Inside a bookcase deck, a 5 mm wire crank turns in a groove 5.5 mm wide and deep. When the lock is thrown, spring-loaded bars push the crank's ends up with about 15 N each. We need a retainer near each end to keep the shaft in its groove while it turns through about 20 degrees.

Measure from the shaft's axis and the deck's surface. The retainer is centred 400 mm from the middle of the bookcase. A pocket in the deck begins 408 mm from the middle. In front of the axis there is only 3 mm before a wooden sill. Behind it, the sill's ledge hangs 4 mm above the deck for the first 5 mm, and after that there is 13 mm of headroom. The deck is 22 mm plywood.

Dry, closed space, never seen. 600 a year.

With a sill 3 mm in front of the shaft's axis, the retainer can be fixed on one side only, so it is a flat tongue that reaches over the groove from behind. It starts 2.5 mm in front of the axis, which covers the full width of the wire, and is 34 mm long.

Steel sheet 2.5 mm thick passes under the 4 mm ledge with 1.5 mm to spare. The 14 mm width stays 1 mm clear of the pocket. Two countersunk holes for 3 mm wood screws lie 12 and 24 mm behind the axis, in solid plywood.

At the first screw the bending moment is 15 x 12 = 180 N·mm. Across the countersink 7.8 mm of width remains, so the stress is about 22 N/mm², far below the yield of S235. The blank is laser cut with 2 mm corners, drilled, countersunk and zinc plated. It has no bends.

The part in FreeCAD (millimetres):

```python
"""Crank strap. Reaches over the crank from behind, and keeps it in its groove."""

import FreeCAD as App
import Part
from FreeCAD import Vector

STEEL, PLATE_R = 2.5, 2  # thickness of the sheet, and the radius of its corners
CRANK_D = 5
STRAP_L = 34
STRAP_W = 14
STRAP_SCREWS = (12, 24)
SCREW_R = 3.4 / 2
HEAD_R = 6.2 / 2

start = -CRANK_D / 2

plate = Part.makeBox(STRAP_L, STRAP_W, STEEL, Vector(start, -STRAP_W / 2, 0))
corners = [e for e in plate.Edges if abs(e.tangentAt(e.FirstParameter).z) > 0.99]
plate = plate.makeFillet(PLATE_R, corners)

result = plate
for x in STRAP_SCREWS:
    result = result.cut(Part.makeCylinder(SCREW_R, STEEL, Vector(x, 0, 0)))
    # 90 degree countersink, so the cone is as deep as its radius
    result = result.cut(Part.makeCone(0, HEAD_R, HEAD_R, Vector(x, 0, STEEL - HEAD_R)))

Part.show(result)
```
